This part joins a gearmotor's shaft to the toothed wheel that drives a small robot's rubber track. We need 600 a year.

Distances run outward from the motor's face:
- The shaft is 6 mm in diameter and ends at 26 mm. From 5 mm to its end it has a flat, 2.5 mm from the axis.
- The motor is screwed through a 2.5 mm wall. Its four screw heads, 5.5 mm across on a 26 mm circle, reach to 5.5 mm.
- The plastic wheel's inner face lies at 19 mm. The wheel is 6.35 mm thick, with an 11 mm bore and four countersunk M3 clearance holes on a 19 mm circle.
- Peak torque is 2.5 N m, in both directions. The track pulls sideways with about 55 N.
- The wheel must run true, keep its place along the shaft and come off for service, in dust and damp.

A 6 mm shaft with a flat calls for a D bore, so the torque doesn't hang on a screw. I turn the hub from 6061-T6 bar and broach the D. At 2.5 N m the pressure at the flat's edge is about 190 MPa, counting only 14.5 mm of length, which 6061-T6 stands.

The bore stops on the step where the shaft's flat begins, and that sets the wheel's position without measuring. An M4 set screw on the flat keeps it there.

The flange is 25 mm across and 7 mm thick, with four M3 threads. Each wheel screw carries 2,500 / (4 x 9.5) = 66 N. Behind the flange the hub narrows to a 15 mm boss, because at 25 mm it would run into the motor's screw heads. A 10.95 mm spigot, 6 mm long, centres the wheel, so the screws only clamp and drive.

The part in FreeCAD (millimetres):

```python
"""Drive hub. Z runs outward from its inner end, which lies 4.5 mm from the motor's face; track_x, wheel_in and drive_hub_x count from the robot's middle."""

import math
import FreeCAD as App
import Part
from FreeCAD import Vector

lead_in = 0.5
width = 241.3
track_w = 50
track_x = (width - track_w) / 2
wheel_t, wheel_bore = 6.35, 11
hub_pcd, hub_flange_d, hub_flange_t = 19, 25, 7
hub_boss_d = 15
spigot_d, spigot_l, set_screw_z = wheel_bore - 0.05, 6, 4
wheel_in = track_x - wheel_t / 2
sheet_t = 2.5
tub_w = 152
shaft_d, shaft_l, shaft_flat, shaft_flat_l = 6, 26, 2.5, 21
drive_hub_x = tub_w / 2 - sheet_t + shaft_l - shaft_flat_l - lead_in  # the hub's D bore stops on the step at the end of the flat
drive_hub_l = wheel_in - drive_hub_x


def circle_of(pcd, count=4, start=45):
    return [(pcd / 2 * math.cos(math.radians(start + k * 360 / count)), pcd / 2 * math.sin(math.radians(start + k * 360 / count))) for k in range(count)]


def turned(*outline):
    """A round piece from its half section, as (radius, z)."""
    points = [Vector(r, 0, z) for r, z in outline]
    section = Part.Face(Part.makePolygon(points + points[:1]))
    return section.revolve(Vector(0, 0, 0), Vector(0, 0, 1), 360)


def make_drive_hub():
    """Its D bore takes the torque and stops on the shaft's step, where a set screw keeps it; its spigot centres the wheel."""
    boss, flange, spigot, c = hub_boss_d / 2, hub_flange_d / 2, spigot_d / 2, lead_in
    mouth = shaft_d / 2 + c
    back, face, end = drive_hub_l - hub_flange_t, drive_hub_l, drive_hub_l + spigot_l
    # the lead-ins run on to the axis, inside the D bore
    blank = turned((0, mouth), (mouth, 0), (boss - c, 0), (boss, c), (boss, back), (flange - c, back), (flange, back + c), (flange, face - c), (flange - c, face),
                   (spigot, face), (spigot, end - c), (spigot - c, end), (mouth, end), (0, end - mouth))

    half_flat = math.sqrt((shaft_d / 2) ** 2 - shaft_flat ** 2)
    top, bottom = Vector(shaft_flat, half_flat, 0), Vector(shaft_flat, -half_flat, 0)
    arc = Part.Arc(top, Vector(-shaft_d / 2, 0, 0), bottom).toShape()
    flat = Part.LineSegment(bottom, top).toShape()
    d_bore = Part.Face(Part.Wire([arc, flat])).extrude(Vector(0, 0, end))
    hub = blank.cut(d_bore)

    for x, y in circle_of(hub_pcd):
        hub = hub.cut(Part.makeCylinder(1.5, hub_flange_t, Vector(x, y, back)))
    return hub.cut(Part.makeCylinder(2, hub_boss_d, Vector(0, 0, set_screw_z), Vector(1, 0, 0)))


result = make_drive_hub()
Part.show(result)
```
